Left end of a glove box chamber on a trolley. In mm, y runs back from the trolley's front and z up from its top.
- Trolley lugs take M6 screws at y 330/670, z 15.
- Floor (z 30), back (y 660) and an acrylic pane are cemented to it. The pane's outside rises at y 10 to z 380, bends at radius 25 and slopes back at 45 degrees to a level roof, its outside at z 570.
- A baffle 454 high and a shelf 242 deep enter through it. A gasketed plate then shuts it: M5 screws at y 270/640, z 105 to 495 every 130; y 305 to 605 every 100, z 55/545. Gasket's inside: y 280 to 630, z 65 to 535.
- Carries chassis (M4, y 340/660, z 638), header (M5, y 225, z 720/775), top cover (z 816, M4, y 260/680) and rear cover (y 715, M4, z 60/420/770).
- 37 °C; 100 a year.

This wall closes the chamber, but it also stands on the trolley and carries the covers. One sheet does all three: it runs on below the floor to the trolley, and above the roof to z 816. No separate frame is needed.

It is routed from 10 mm clear acrylic, which cements to the pane. The front corner has the pane's outer radius of 25 mm, so the two finish flush.

The opening is 285 x 460 mm. The baffle passes with 6 mm to spare in height and the shelf with 43 mm in depth. Its corners have a 20 mm radius, because sharp ones start cracks in acrylic.

All screws but the anchors' go into threads in the sheet, tapped in a jig. The M4 threads in the top and rear edges are 11 mm deep and keep 3 mm of acrylic on each side. The two anchor holes are 8 mm for M6 screws, so the wall can settle on the trolley before it is bolted.

The model, in OpenSCAD:

```openscad
// Left wall, lying on its outer face: x is the brief's y, y is the brief's z,
// and z runs through the sheet toward the chamber.

$fn = 96;

ANCHOR_HOLE = 8;
ANCHORS = [[330, 15], [670, 15]];
T = 10;
PANE_Y = 10;
KNEE_Z = 380;
ROOF_Z = 570;
BEND_R = 15;
SLOPE_Y = PANE_Y + ROOF_Z - KNEE_Z;
REAR_Y = 715;
UPPER_Y = SLOPE_Y + 5;
OPENING = [285, 570, 65, 525];  // the opening: y from and to, z from and to
MODULE_YS = [270, 640];
MODULE_ZS = [105, 235, 365, 495];
BLANKING_YS = [305, 405, 505, 605];
BLANKING_ZS = [55, 545];
WALL = 3;
TOP_Z = 819;
BRACKET_SCREWS = [[225, 720], [225, 775]];
TOP_SCREW_YS = [260, 680];
REAR_SCREW_ZS = [60, 420, 770];
CHASSIS_Y = 500;
CHASSIS_Z = 610;
CHASSIS_SCREW = [160, 28];
PITCH = 0.7;  // M4
SIDES = [-1, 1];
eps = 0.01;

function grid(xs, ys) = [for (x = xs, y = ys) [x, y]];

function arc(centre, r, from, to, steps = 12) =
    [for (i = [0:steps])
        let (a = from + (to - from) * i / steps)
        centre + r * [cos(a), sin(a)]];

module rect(x0, x1, y0, y1, r) {
    translate([x0 + r, y0 + r])
        offset(r = r)
            square([x1 - x0 - 2 * r, y1 - y0 - 2 * r]);
}

module circles(points, d) {
    for (p = points)
        translate(p)
            circle(d = d);
}

module drill(d, depth) {
    translate([0, 0, -depth])
        cylinder(d = d, h = depth + eps);
}

// A blind thread, and the tap drill's hole beyond it.
module tap(size, depth) {
    drill(size, depth);
    drill(size - PITCH, depth + 2.5 * PITCH);
}

BLANKING_BOLTS = concat(grid(MODULE_YS, MODULE_ZS), grid(BLANKING_YS, BLANKING_ZS));
CHASSIS_SCREWS = [for (s = SIDES) [CHASSIS_Y + s * CHASSIS_SCREW[0], CHASSIS_Z + CHASSIS_SCREW[1]]];
UPPER = [[UPPER_Y, TOP_Z - WALL], [REAR_Y, TOP_Z - WALL], [REAR_Y, 0]];

KNEE_R = BEND_R + T;
INNER_R = 6;

module outline() {
    polygon(concat(
        [[PANE_Y, 0]],
        arc([PANE_Y + KNEE_R, KNEE_Z - KNEE_R * tan(22.5)], KNEE_R, 180, 135),
        arc([UPPER_Y - INNER_R, KNEE_Z + UPPER_Y - PANE_Y + INNER_R * tan(22.5)], INNER_R, -45, 0),
        UPPER
    ));
}

difference() {
    linear_extrude(height = T)
        difference() {
            outline();
            rect(OPENING[0], OPENING[1], OPENING[2], OPENING[3], 20);
            circles(BRACKET_SCREWS, 5);
            circles(CHASSIS_SCREWS, 4);
            circles(BLANKING_BOLTS, 5);
            circles(ANCHORS, ANCHOR_HOLE);
        }

    for (y = TOP_SCREW_YS)
        translate([y, TOP_Z - WALL, T / 2])
            rotate([-90, 0, 0])
                tap(4, 11);

    for (z = REAR_SCREW_ZS)
        translate([REAR_Y, z, T / 2])
            rotate([0, 90, 0])
                tap(4, 11);
}
```
